One part must turn a gripper piston's 2 mm vertical stroke into equal and opposite jaw strokes of 2 mm. Datum: rod's lower end on the axis, mid-stroke.

Below, the rod stands 1.8 mm deep in the piston's socket, 4.01 mm round with flats 3.22 apart in x in its lower part, held by an M2 screw reaching 4.4 mm in. A 4 mm bronze bearing lies at z = 2.8 to 4.4, with an O-ring above it, both in a cover whose top is at z = 6.2. The part sinks 1 mm from mid-stroke, and its head must stay clear of the cover.

A hardened way, 4.4 mm wide in x, runs from z = 6.2 to 10.4; posts bound it in y on an 8 mm bore.

Each jaw has a 45° slot, 2.6 mm wide, from 1.1 to 3.3 mm off the centre plane. Both middle lines cross the axis at z = 12.5; the slot at y < 0 rises toward +x, the other toward -x. A roller cage between the jaws leaves a gap 5.4 mm wide in x, up to z = 14.5; the part rises 1 mm from mid-stroke and must stay clear of it.

The piston pushes with 65 N at 8 bar. The parts are greased. Quantity: 2,000 a year.

Equal strokes from equal travel mean 45° lugs. They push opposite ways, so the part is twisted as well as pushed: about 24 N a jaw, 4.1 mm apart, is 98 N mm.

I make rod and head in one piece of 16MnCr5, so no joint can work loose. Rod and skirt are turned, the head is milled, and after case-hardening the rod, skirt, flats and lug flanks are ground.

The head is 4.39 mm across its flats, 0.01 mm less than the way, which limits the twist to about 0.1°. Above it a 2 mm blade carries the lugs, 2.59 mm thick. A 1.8 mm neck under them gives the grinding wheel room.

The rod is 3.985 mm in diameter. Two flats 3.2 mm apart clock the piston and run out in ramps, which spare the O-ring as it slides on. The M2 thread starts behind a 1.6 mm plain bore, so the screw has length to stretch and hold its preload.

The model, in build123d:

```python
"""Wedge hook."""

from build123d import *

BREAK = 0.2  # broken edges and the mouths of holes
LEAD_IN = 0.3
STROKE = 2  # of the piston and of each jaw
M2, M2_PITCH, M2_CLEAR = 2, 0.4, 2.2
CYLINDER_H = 12
BORE_FLOOR = 3.4
PISTON_DISC = 3
PISTON_BOSS_H = 0.2
PISTON_H = PISTON_DISC + PISTON_BOSS_H
SOCKET_DEPTH = 1.8
PISTON_Z = BORE_FLOOR + STROKE / 2
WAY_L = 4.4
ROD_D, ROD_PLAY = 4, 0.015
ROD_RELIEF_D, ROD_RELIEF_W = 3.6, 0.5
ROD_AF, ROD_FLATS = 3.2, 1.3  # two flats in the piston's socket; they run out in ramps, which spare the rod's O-ring
ROD_NECK, ROD_THREAD, ROD_DEPTH = 1.6, 5, 5.7  # a plain bore before the thread lets the screw stretch over 3.2 mm
SKIRT_D, SKIRT_H, SKIRT_PLAY = 8, 1.8, 0.02  # its round ends run between the cover's posts
WAY_PLAY = 0.01  # the head's flats are ground to match the way: the wedge twists by 0.1 degrees, and a lug would cock only at 0.5
HEAD_L, HEAD_W, BLADE_T = WAY_L - WAY_PLAY, 6.2, 2
NECK_H, LUG_H = 1.8, 2.4  # the neck is room for the grinding wheel
HEAD_H = SKIRT_H + NECK_H + LUG_H
WEDGE_ANGLE, SLOT_W, LUG_PLAY = 45, 2.6, 0.01  # the lugs are ground to match the slots
LUG_Z = 5.1  # where a lug's middle line crosses the axis, above the head's underside
WEDGE_Z = PISTON_Z + PISTON_H - SOCKET_DEPTH
HEAD_CLEAR = 0.2  # over the cover when the jaws are open
HEAD_Z = CYLINDER_H + HEAD_CLEAR + STROKE / 2
ROD_L = HEAD_Z - WEDGE_Z
ON_FLOOR = (Align.CENTER, Align.CENTER, Align.MIN)


def core(d, pitch):
    """Tap drill of a metric thread."""
    return d - pitch


def facing(origin, way):
    """A work plane at origin whose normal is way."""
    return Plane(origin, z_dir=way)


def bore(d, depth, mouth=0.0):
    """Cutter for a flat-bottomed hole that runs down from the origin; mouth is the diameter of its 90 degree countersink."""
    with BuildPart(mode=Mode.PRIVATE) as cutter:
        with Locations((0, 0, -depth)):
            Cylinder(d / 2, depth, align=ON_FLOOR)
        if mouth:
            with Locations((0, 0, (d - mouth) / 2)):
                Cone(d / 2, mouth / 2, (mouth - d) / 2, align=ON_FLOOR)
    return cutter.part


def tapped(d, pitch, thread, depth):
    """Cutter for a blind tapped hole with a chamfered mouth."""
    return bore(d, thread, d + BREAK) + bore(core(d, pitch), depth)


rod, skirt, flat, lug = (ROD_D - ROD_PLAY) / 2, (SKIRT_D - SKIRT_PLAY) / 2, ROD_AF / 2, (SLOT_W - LUG_PLAY) / 2
with BuildPart() as hook:
    # rod and skirt, each with a lead-in, and a grinding relief between them
    with BuildSketch(Plane.XZ):
        Polygon((0, 0), (rod - LEAD_IN, 0), (rod, LEAD_IN), (rod, ROD_L - ROD_RELIEF_W), (ROD_RELIEF_D / 2, ROD_L - ROD_RELIEF_W), (ROD_RELIEF_D / 2, ROD_L),
                (skirt - LEAD_IN, ROD_L), (skirt, ROD_L + LEAD_IN), (skirt, ROD_L + SKIRT_H), (0, ROD_L + SKIRT_H), align=None)
    revolve(axis=Axis.Z)
    with Locations(facing((0, 0, 0), (0, 0, -1))):
        add(bore(M2_CLEAR, ROD_NECK) + tapped(M2, M2_PITCH, ROD_THREAD, ROD_DEPTH), mode=Mode.SUBTRACT)

    # flats for the piston, and guide flats for the way
    with BuildSketch(Plane.XZ):
        Polygon((flat - BREAK, 0), (SKIRT_D, 0), (SKIRT_D, ROD_L + SKIRT_H), (HEAD_L / 2, ROD_L + SKIRT_H), (HEAD_L / 2, SOCKET_DEPTH),
                (ROD_D / 2, SOCKET_DEPTH), (flat, ROD_FLATS), (flat, BREAK), align=None)
        mirror(about=Plane.YZ)
    extrude(amount=SKIRT_D, both=True, mode=Mode.SUBTRACT)

    # a blade with one lug on each side, at opposite slopes
    with Locations((0, 0, ROD_L)):
        Box(HEAD_L, BLADE_T, HEAD_H, align=ON_FLOOR)
    for side in (-1, 1):
        with BuildSketch(Plane((0, 0, ROD_L), x_dir=(-side, 0, 0), z_dir=(0, side, 0))):
            with Locations((0, HEAD_H)):
                Rectangle(HEAD_L, LUG_H, align=(Align.CENTER, Align.MAX))
            with Locations((0, LUG_Z)):
                Rectangle(2 * HEAD_L, 2 * lug, rotation=WEDGE_ANGLE, mode=Mode.INTERSECT)
        extrude(amount=HEAD_W / 2)
        tip = hook.faces().filter_by(Plane.XZ).sort_by(Axis.Y, reverse=side > 0)[0]
        chamfer(tip.edges().filter_by(Axis.X, reverse=True).filter_by(Axis.Z, reverse=True), LEAD_IN)

result = hook.part
```
